- Clamps the centre of a diaphragm against the underside of an air spring's piston. Datum: the diaphragm's lower face.
- Piston: 34 across, lower edge rounded 2, with a 10 mm spigot that ends 1.4 below the datum and has an M4 thread.
- Diaphragm: 1 mm thick, with a bead 3 wide around the spigot that reaches 2 below the datum when free. It is to be squeezed by 0.6.
- The M4 screw's head is 2.2 high.
- Chamber: 50 bore at the top, floor 9.5 below the datum. The piston moves 3 up and down and 2.5 sideways.
- Compressed room air, up to 4 bar.
- 800 a year.

The squeeze on the bead must not depend on how hard the screw is tightened. So the retainer has a recess 21 mm across and 1.4 mm deep, whose floor stops against the spigot. That leaves the bead 0.6 mm shorter, and the recess is wide enough for the rubber to spread.

The plate is 3 mm thick, which leaves 1.6 mm under the recess. With the screw's head it reaches 5.2 mm below the datum, so 1.3 mm remains above the floor at the lowest point. At 37.5 mm across it keeps 6.2 mm from the bore, or 3.7 mm at full sway.

A lip 1.2 mm high follows the diaphragm round the piston's corner. Its inner curve has a 3 mm radius, the piston's 2 mm plus the rubber, and its tip is rounded. I turn it from 6061 bar, tumble and anodise it.

CAD program (build123d, mm):

```python
"""Retainer."""

from build123d import *

PLATE = 3.42
SHEET = 2.28
M4_CLEAR = 4.5
EDGE = 0.5  # radius on the lip's outer edge
HEIGHT = 60
UNDER = HEIGHT - PLATE
FOOT_H = 5
FLOOR = FOOT_H + SHEET
TANK_H = 18.5
PARTITION = 3.5
CHAMBER_H = 10.5
SHOULDER = TANK_H + PARTITION
BODY_H = SHOULDER + CHAMBER_H
MEMBRANE = 1
GROOVE_W = 5.5
GROOVE_H = 2.4
PISTON_D = 34
PISTON_R = 2
SPIGOT_D = 10
RETAINER_D, RETAINER_T, RETAINER_LIP = 37.5, 3, 1.2
BODY_Z = FLOOR + PLATE
SEAT_Z = BODY_Z + BODY_H
PISTON_H = UNDER - SEAT_Z
DOWN = (Align.CENTER, Align.CENTER, Align.MAX)

with BuildPart() as retainer:
    with BuildSketch(Plane.XZ) as section:
        with Locations((M4_CLEAR / 2, -RETAINER_T)):
            Rectangle((RETAINER_D - M4_CLEAR) / 2, RETAINER_T + RETAINER_LIP, align=Align.MIN)
        fillet(section.vertices().group_by(Axis.X)[-1].sort_by(Axis.Y)[-1], EDGE)
        RectangleRounded(PISTON_D + 2 * MEMBRANE, PISTON_H, PISTON_R + MEMBRANE,
                         align=(Align.CENTER, Align.MIN), mode=Mode.SUBTRACT)  # curved lip
    revolve()
    Cylinder(SPIGOT_D / 2 + GROOVE_W, GROOVE_H - MEMBRANE, align=DOWN, mode=Mode.SUBTRACT)  # seat of the centre bead

result = retainer.part
```
